Inside a valve actuator, a slim upright shaft repeats the output's angle to four switch cams and to the position indicator above them. All heights are from the output shaft's top face.

- It stands in the output shaft, which has a central hole 5 mm across and 10 mm deep, and must never slip in it.
- The four cams have 6.1 mm bores and fill the height from 2.5 to 38.5. They slide on from above, and each is set to its own angle with an M3 set screw.
- The indicator drum is plastic. Its D-shaped hole is 4.97 mm across, with the flat 2 mm from the axis, and 3 mm long. The drum's closed top rests on the shaft's end at 66.5 and must turn with it.
- Motion: up to 104° back and forth at about 1.15 rpm, against light switch levers.
- Air that may condense, -5 to 45 °C.
- Quantity: 5,000 a year.

Little torque passes here, but any slip would falsify the end positions. I turn the shaft from 303 stainless, which cuts easily and doesn't rust in condensing air.

The middle is 6 mm across, which leaves the cams 0.1 mm to slide and turn while they are set. Both ends are turned down and knurled, the upper one to 5.01 mm over its crests and the lower one to 5.1 mm, give or take 0.02 mm. The lower one is 9.5 mm long and presses into the output shaft's 5 mm hole, where the knurl has to bite. I ask the output shaft's designer to ream that hole to H7, which is 5.000 to 5.012 mm and leaves the knurl 0.034 to 0.06 mm a side. A lower end of 5.01 mm would have 0.005 mm a side at best, and in a 5.012 mm hole it would sit loose. The step above it lands on the output shaft's top face and fixes the height, with 0.5 mm left at the bottom of the hole.

The upper end is 8 mm long with a flat 2 mm from the axis. The flat turns the drum, and the knurl grips its plastic. As this end is thinner than the middle, the cams pass over the knurl without scraping.

Chamfers of 0.4 mm lead both ends into their holes.

CAD program (FreeCAD, mm):

```python
"""Camshaft. Turned down and knurled at both ends, for the output shaft and the beacon drum; the cams pass over the knurl.

Heights here run from the actuator's mounting face, 54.5 below the output shaft's top face. The knurls are drawn as plain cylinders.
"""

import FreeCAD as App
import Part
from FreeCAD import Vector

OUTPUT_TOP = 54.5
CAMSHAFT_D = 6
CAMSHAFT_Z = (45, 121)
DRUM_SEAT = 8
DRUM_FLAT = 2
SPIGOT_D = 5
CAMSHAFT_EDGE = 0.4
KNURLED_D = SPIGOT_D + 0.01
PRESSED_D = SPIGOT_D + 0.1  # over the lower knurl's crests, within 0.02, for a hole reamed to H7


def rounds(d, z0, z1):
    """Round boss, d across, that runs from z0 to z1."""
    return Part.makeCylinder(d / 2, z1 - z0, Vector(0, 0, z0))


def level(shape, value):
    """The edges that lie in one plane across the Z axis."""
    return [e for e in shape.Edges if abs(e.BoundBox.Center.z - value) < 1e-3 and e.BoundBox.ZLength < 1e-3]


low, top = CAMSHAFT_Z
p = rounds(PRESSED_D, low, OUTPUT_TOP).fuse(rounds(CAMSHAFT_D, OUTPUT_TOP, top - DRUM_SEAT))
p = p.fuse(rounds(KNURLED_D, top - DRUM_SEAT, top)).removeSplitter()
p = p.makeChamfer(CAMSHAFT_EDGE, level(p, low) + level(p, top))
p = p.cut(Part.makeBox(4, 8, DRUM_SEAT, Vector(DRUM_FLAT, -4, top - DRUM_SEAT))).removeSplitter()

result = p
Part.show(result)
```
